- Fixed core of a microscope camera adapter: joins port to cap and guides a sliding lens cell. 2,000 a year.
- Heights from the port's top face, up positive.
- Port: recess 38 mm across, 7.5 deep; radial clamp screw at −3.5. Must turn when slackened, yet stay captive.
- Cell: 28.91 mm across, 26 long, lower end at +1 mid-stroke, travel ±2. Spring below it: 25 mm across, lower end at −5.
- Two opposite radial pins on the cell, 3.92 mm thick, at +9 and +13 mid-stroke.
- Focus ring: 34.5 mm bore, turns ±90° on a 42 mm washer whose underside is at +3. Ring recess 48 mm. Its right-hand helix, 8 mm lead, moves both pins. Between ring and cap, washers and shims at least 34.7 mm inside fill +18.3 to +21.9.
- Ring's 2.5 mm stop dowel: radius 22.6, tip at +1.3, at mid-setting 90° anticlockwise from the lower pin seen from above; 44 N.
- Cap: M33 × 0.75 female, seat at +29.5; 34.5 mm socket from +21.9 to +23.8.
- Light: 17 mm across. Greased slides.

One piece has to hold port, cell, ring and cap on one axis, so I turn it from aluminium tube, with bore, journal, thrust face and thread in one chucking. Hard anodising resists wear from the cell and ring.

- The foot is a round dovetail, 37.92 mm across and 6.5 deep. Its 20° cone makes the clamp screw pull the 47.5 mm flange onto the port, and keeps the foot captive while the screw is only a little slack.
- The sleeve is 29 mm inside and 34.4 outside: 0.09 mm play for the cell, 0.1 for the ring, before coating.
- Two milled tracks, 4.1 × 9.1 mm, let the pins rise and fall but not turn. They leave about 0.6 mm past each end of the stroke.
- An arc slot 3 mm wide and 2 deep in the 3 mm flange stops the dowel at ±90°. It breaks out through the flange's rim.
- A relief behind the M33 thread lets the cap screw fully home. The wall there is 1.4 mm.

The model, in build123d:

```python
"""Body. Z = 0 is under the foot, 6.5 mm below the port's top face."""

import math
from build123d import *

EDGE = 0.2  # broken edges
LEAD_IN = 0.5  # chamfers at thread starts and sliding ends
PORT_D = 38
FOOT_D, FOOT_H, FOOT_LAND = PORT_D - 0.08, 6.5, 0.6  # round dovetail; the hard coat takes 0.03 of the play
DOVETAIL_ANGLE, DOVETAIL_H = 20, 5
NECK_D = FOOT_D - 2 * DOVETAIL_H * math.tan(math.radians(DOVETAIL_ANGLE))
FLANGE_D, FLANGE_T = 47.5, 3  # sits on the port face
FLANGE_TOP = FOOT_H + FLANGE_T
BODY_H, JOURNAL_TOP = 36, 30  # sleeve; its journal also centres washers, shims and cap
SLEEVE_BORE, SLEEVE_FLOOR, FOOT_BORE = 29, 5, 22
CAP_THREAD = 33
RELIEF_W = 1.2
SLEEVE_RELIEF_D = 31.8
RING_BORE = 34.5
JOURNAL_D = RING_BORE - 0.1  # the two coats take 0.04 of the play
JOURNAL_CHAMFER = (JOURNAL_D - CAP_THREAD) / 2  # leads ring, washers and shims on
LEAD = 8
TRAVEL, OVERRUN, PIN_Z = 4, 0.5, 15.5  # the lens's stroke, the room left past each stop, the lower pin's height at mid-stroke
SWING = 360 * TRAVEL / 2 / LEAD  # the ring's turn to each side
PINS = [(angle, PIN_Z + LEAD * angle / 360) for angle in (0, 180)]  # two opposite pins, half a turn apart in the same helix
TRACK_W = 4.1  # a straight track in the sleeve for each pin; the cell covers it at every setting
TRACK_L = TRAVEL + 2 * OVERRUN + TRACK_W
STOP_D = 2.5
STOP_R = 22.6
STOP_ANGLE = 90
STOP_SLOT_W = 3
STOP_SLOT_DEPTH = 2
STOP_ARC = 2 * (SWING - math.degrees((STOP_SLOT_W - STOP_D) / 2 / STOP_R))  # between the centres of the slot's ends
SPRING_D = 25
SPRING_Z, SPRING_POCKET_D = 1.5, SPRING_D + 0.6
FOOT_OUTSIDE = [(FOOT_D - 2 * EDGE, 0), (FOOT_D, EDGE), (FOOT_D, FOOT_LAND), (NECK_D, FOOT_LAND + DOVETAIL_H), (NECK_D, FOOT_H),
                (FLANGE_D - 2 * EDGE, FOOT_H), (FLANGE_D, FOOT_H + EDGE)]
SLEEVE_OUTSIDE = [(FLANGE_D, FLANGE_TOP - EDGE), (FLANGE_D - 2 * EDGE, FLANGE_TOP), (JOURNAL_D, FLANGE_TOP), (JOURNAL_D, JOURNAL_TOP - JOURNAL_CHAMFER),
                  (CAP_THREAD, JOURNAL_TOP), (CAP_THREAD, BODY_H - LEAD_IN), (CAP_THREAD - 2 * LEAD_IN, BODY_H)]
SLEEVE_INSIDE = [(SLEEVE_BORE + 2 * EDGE, BODY_H), (SLEEVE_BORE, BODY_H - EDGE), (SLEEVE_BORE, SLEEVE_FLOOR),
                 (SPRING_POCKET_D, SLEEVE_FLOOR), (SPRING_POCKET_D, SPRING_Z), (FOOT_BORE, SPRING_Z)]
FOOT_INSIDE = [(FOOT_BORE, LEAD_IN), (FOOT_BORE + 2 * LEAD_IN, 0)]


def section(profile):
    """The half section of a turned shape, ready to revolve about Z."""
    with BuildSketch(Plane.XZ) as half:
        with BuildLine():
            Polyline([(d / 2, z) for d, z in profile], close=True)
        make_face()
    return half.sketch


def band(d1, d2, z, width):
    """The half section of a groove between two diameters, from z upward."""
    return section([(d1, z), (d2, z), (d2, z + width), (d1, z + width)])


def radial(r, angle, z):
    """A place at radius r whose Z points outward."""
    return Rot(0, 0, angle) * Pos(r, 0, z) * Rot(0, 90, 0)


with BuildPart() as body:
    revolve(section(FOOT_OUTSIDE + SLEEVE_OUTSIDE + SLEEVE_INSIDE + FOOT_INSIDE), Axis.Z)
    revolve(band(SLEEVE_RELIEF_D, CAP_THREAD, JOURNAL_TOP, RELIEF_W), Axis.Z, mode=Mode.SUBTRACT)
    with BuildSketch(*(radial(0, angle, z) for angle, z in PINS)):
        SlotOverall(TRACK_L, TRACK_W)
    extrude(amount=RING_BORE, mode=Mode.SUBTRACT)
    with BuildSketch(Plane.XY.offset(FLANGE_TOP)):  # the slot whose ends stop the ring
        SlotArc(Edge.make_circle(STOP_R, start_angle=STOP_ANGLE - STOP_ARC / 2, end_angle=STOP_ANGLE + STOP_ARC / 2), STOP_SLOT_W)
    extrude(amount=-STOP_SLOT_DEPTH, mode=Mode.SUBTRACT)

result = body.part
```
